Air at up to 8 bar, on either side, moves this ring-shaped piston and the hollow steel hub screwed into it. Datum: the face that meets the hub's shoulder, z 0, with plus towards the cylinder roof.

- Cylinder bore: 67. Travel: 11.4 mm in about 0.08 s.
- Hub: shoulder 32.96 across; below it a 28.58 pilot 2.4 long, an O-ring of 1.5 cord in a 26.2 groove down to z −4.55, then M28 × 1 to z −9.2. Tightened to 25 N m from below.
- Lower stop: a flat 48 across at z −9.5, its edge rising outward at 45°.
- Upper stop: a roof boss 41 across and 6.1 tall, which lands on z 0.
- A ring magnet, 58 × 48 × 3, sits with its middle at z 3 to work outside switches.
- Thrust on the hub: 2,516 N up, 2,136 N down.
- Greased, 5 to 60 °C; 400 needed yearly.

Light weight helps a piston that stops on metal, so this one is 6061-T6, turned from bar and anodised.

The rim is 66.5, leaving 0.25 mm all round, so aluminium never rubs on the cylinder. A 2.62 X-ring in a 62.4 groove seals it with 12% squeeze. Above that, a 63.9 groove, 4 wide, holds a split acetal guide ring.

The 28.6 bore centres the hub's pilot and closes over its O-ring. M28 × 1 below takes the downward pull; the upward thrust goes straight into the shoulder.

The top has a 42 mm recess for the roof boss and a 58.2 seat for the magnet. The rim ends at z 5.5, inside the boss's 6.1 mm height. The foot is 46 across and widens at 45°, following the lower stop with 1 mm to spare at the side.

Two 4 mm holes at radius 19 take a pin socket: 25 N m puts 658 N on each pin.

The model, in OpenSCAD:

```openscad
// Piston.

$fn = 192;

LEAD = 0.3;  // chamfer at the mouth of a small hole
SEAL_LEAD_L = 1;  // lead-in where a seal passes
SEAL_LEAD_R = 0.4;
DRILL_POINT = 140;
PISTON_GLAND = 2.3;
PISTON_GROOVE_W = 3;
CYLINDER_D = 67;
RECESS_H = 4;
PISTON_Z = 15.5;  // height of z 0 above the underside of the cylinder's body, piston on its lower stop
BOSS_D = 41;
DISH_Z = 2;
PISTON_D = CYLINDER_D - 0.5;  // only its seal and its guide ring touch the cylinder
PISTON_T = PISTON_Z - RECESS_H - DISH_Z;
PISTON_FOOT_D = 46;
RIM_LOW = -4.5;
RIM_HIGH = 5.5;
PISTON_GROOVE_D = CYLINDER_D - 2 * PISTON_GLAND;
PISTON_SEAL_Z = -1.6;
GUIDE_GROOVE_W = 4;  // ISO 10766
GUIDE_GROOVE_H = 1.55;
GUIDE_GROOVE_D = CYLINDER_D - 2 * GUIDE_GROOVE_H;
GUIDE_Z = 2.7;
BOSS_ROOM_D = BOSS_D + 1;
MAGNET_D = 58;
MAGNET_Z = 1.5;
MAGNET_SEAT_D = MAGNET_D + 0.2;
PILOT_BORE_D = 28.6;
PILOT_BORE_H = 4.8;
HUB_M = 28;
SPANNER_D = 4;
SPANNER_R = 19;
SPANNER_DEPTH = 5;

// Four corners of a seal groove, going up.
function groove(radius, bottom, middle, width) =
    let (low = middle - width / 2, high = middle + width / 2)
    [[radius, low], [bottom, low], [bottom, high], [radius, high]];

// A hole down from z 0, with a chamfered mouth and the drill's point.
module drilled_hole(d, depth, lead = 0, point = DRILL_POINT) {
    r = d / 2;
    rotate_extrude()
        polygon([
            [0, LEAD], [r + lead, LEAD], [r + lead, 0], [r, -lead], [r, -depth],
            [0, -depth - r * tan(90 - point / 2)]
        ]);
}

thread = HUB_M / 2;
pilot = PILOT_BORE_D / 2;
rim = PISTON_D / 2;
foot = PISTON_FOOT_D / 2;
seat = MAGNET_SEAT_D / 2;

module piston() {
    difference() {
        rotate_extrude()
            polygon([
                [thread + LEAD, -PISTON_T], [foot, -PISTON_T], [foot + PISTON_T + RIM_LOW, RIM_LOW],
                [rim - LEAD, RIM_LOW], [rim, RIM_LOW + LEAD],
                each groove(rim, PISTON_GROOVE_D / 2, PISTON_SEAL_Z, PISTON_GROOVE_W),
                each groove(rim, GUIDE_GROOVE_D / 2, GUIDE_Z, GUIDE_GROOVE_W),
                [rim, RIM_HIGH - LEAD], [rim - LEAD, RIM_HIGH],
                [seat + LEAD, RIM_HIGH], [seat, RIM_HIGH - LEAD], [seat, MAGNET_Z],
                [BOSS_ROOM_D / 2, MAGNET_Z], [BOSS_ROOM_D / 2, 0],
                [pilot + SEAL_LEAD_R, 0], [pilot, -SEAL_LEAD_L], [pilot, -PILOT_BORE_H],
                [thread, thread - pilot - PILOT_BORE_H], [thread, LEAD - PISTON_T]
            ]);

        for (x = [SPANNER_R, -SPANNER_R])  // for a two-pin socket
            translate([x, 0, -PISTON_T])
                rotate([180, 0, 0])
                    drilled_hole(SPANNER_D, SPANNER_DEPTH, lead = LEAD);
    }
}

piston();
```
